A fixed ring gear, 1,200 a year, meshes with a thin steel cup that a cam bends oval, so that the cup turns backward once for every fifty turns of the cam. The cup has 100 involute teeth (module 0.3 mm, 25°, shifted to a 28.2 mm pitch diameter), is 28.6 mm over the tips when round, is lifted 0.28 mm at two opposite places, and must slide in round at assembly. The ring sits in a 38 mm H6 bore between an input-side face at 0 and a seat at 5.5 mm, with the cup's full teeth from 1.5 to 5 mm; six M2 screws pass on a 34.5 mm circle at 30° and every 60°, a 2 mm dowel passes at 0°, an O-ring presses on the input-side face between 29.5 and 31.1 mm diameter, and the momentary torque is 17 N m, in grease.

Fifty to one with a 100-tooth cup asks for 102 teeth. The tips stand at 28.66 mm, so the round cup passes with 0.03 mm a side; once bent, its teeth engage 14.3 + 0.28 - 14.33 = 0.25 mm.

A plain involute would not follow the path of the cup's teeth, so the flanks are crowned to 2.5 mm radius, with full round roots and rounded tips. One broach cuts all of that in a pass, since the teeth run straight through. Ductile iron broaches cleanly and runs well against hard steel.

The blank is turned and its screw holes are drilled first. The outside is ground after broaching, on a toothed arbor, to 37.99 mm: the teeth then run true to the seat, however the broach wandered. The screw holes are 2.2 mm, which leaves 0.65 mm of iron outside them, and the dowel hole is a close 2.03 mm. That is only 0.015 mm a side round its pin, less than a broach may wander, so the dowel hole is drilled and reamed last, placed from the ground seat.

CAD program (CadQuery, mm):

```python
"""Circular spline."""

from math import acos, atan2, cos, degrees, radians, sin, sqrt
import cadquery as cq

LEAD = 0.3  # lead-in chamfer
BREAK = 0.2
SEAT_D = 38  # the bore that the ring sits in, H6
PILOT_PLAY = 0.01  # the ring's ground outside may measure from this much under SEAT_D up to SEAT_D, as 38 h5
PILOT_D = SEAT_D - PILOT_PLAY
STACK_PCD = 34.5
STACK_HOLE = 2.2
FLANGE_SCREW_ANGLES = range(30, 390, 60)
DOWEL_SLIP_D = 2.03
FRAME_DOWEL_ANGLE = 0
RATIO = 50
CUP_TEETH = 2 * RATIO
RING_TEETH = CUP_TEETH + 2
RING_TIP_D, RING_FORM_D, RING_TIP_ROUND = 28.66, 29.24, 0.08  # the round cup passes these tips
RING_GAUGE_D, RING_GAP, RING_FLANK, RING_CROWN = 29, 0.26, 17, 2.5
SPLINE_W = 5.5


def polar(d, angle):
    return d / 2 * cos(radians(angle)), d / 2 * sin(radians(angle))


def ring_flank(d):
    """A point of the crowned flank on the +y side of the circular spline's first gap, which lies on +x."""
    slope = radians(RING_FLANK)
    x, y = RING_GAUGE_D / 2 + RING_CROWN * sin(slope), RING_GAP / 2 + RING_CROWN * cos(slope)
    return polar(d, degrees(2 * (y - sqrt(RING_CROWN ** 2 - (d / 2 - x) ** 2)) / d))


def toothed(teeth, flank, form_d, tip_d, tip_round):
    """The outline of a gear with full round roots and rounded tips."""
    side = cq.Edge.makeThreePointArc(*[cq.Vector(*flank(d)) for d in (form_d, (form_d + tip_d) / 2, tip_d)])
    start, crown, crown_r = side.startPoint(), side.arcCenter(), side.radius()

    # the tip round touches the tip circle from outside and the crowned flank from inside
    reach, inset = tip_d / 2 + tip_round, crown_r - tip_round
    swing = acos((reach ** 2 + crown.Length ** 2 - inset ** 2) / (2 * reach * crown.Length))
    angle = degrees(atan2(crown.y, crown.x) - swing)
    centre = cq.Vector(*polar(2 * reach, angle))
    flank_end = crown + (centre - crown).normalized() * crown_r
    tip_start = cq.Vector(*polar(tip_d, angle))

    root = cq.Edge.makeTangentArc(start, side.tangentAt(0) * -1, cq.Vector(start.x, -start.y))
    face = cq.Edge.makeTangentArc(start, side.tangentAt(0), flank_end)
    corner = cq.Edge.makeTangentArc(flank_end, face.tangentAt(1), tip_start)
    tip = cq.Edge.makeThreePointArc(
        tip_start, cq.Vector(*polar(tip_d, 180 / teeth)), cq.Vector(*polar(tip_d, 360 / teeth - angle))
    )
    pitch = [corner.mirror("XZ"), face.mirror("XZ"), root, face, corner, tip]
    return cq.Wire.assembleEdges(
        [
            edge.rotate(cq.Vector(0, 0, 0), cq.Vector(0, 0, 1), 360 * k / teeth)
            for k in range(teeth)
            for edge in pitch
        ]
    )


def ring_teeth():
    return toothed(RING_TEETH, ring_flank, RING_FORM_D, RING_TIP_D, RING_TIP_ROUND)


spline = (
    cq.Workplane("XY")
    .circle(PILOT_D / 2)
    .circle((RING_TIP_D - BREAK) / 2)
    .extrude(SPLINE_W)
    .edges("%CIRCLE")
    .chamfer(LEAD)
    .faces(">Z")
    .workplane(origin=(0, 0, SPLINE_W))
    .pushPoints([polar(STACK_PCD, a) for a in FLANGE_SCREW_ANGLES])
    .hole(STACK_HOLE)
    .pushPoints([polar(STACK_PCD, FRAME_DOWEL_ANGLE)])
    .hole(DOWEL_SLIP_D)
    .cut(cq.Workplane("XY").add(ring_teeth()).toPending().extrude(SPLINE_W))
)

result = spline
```
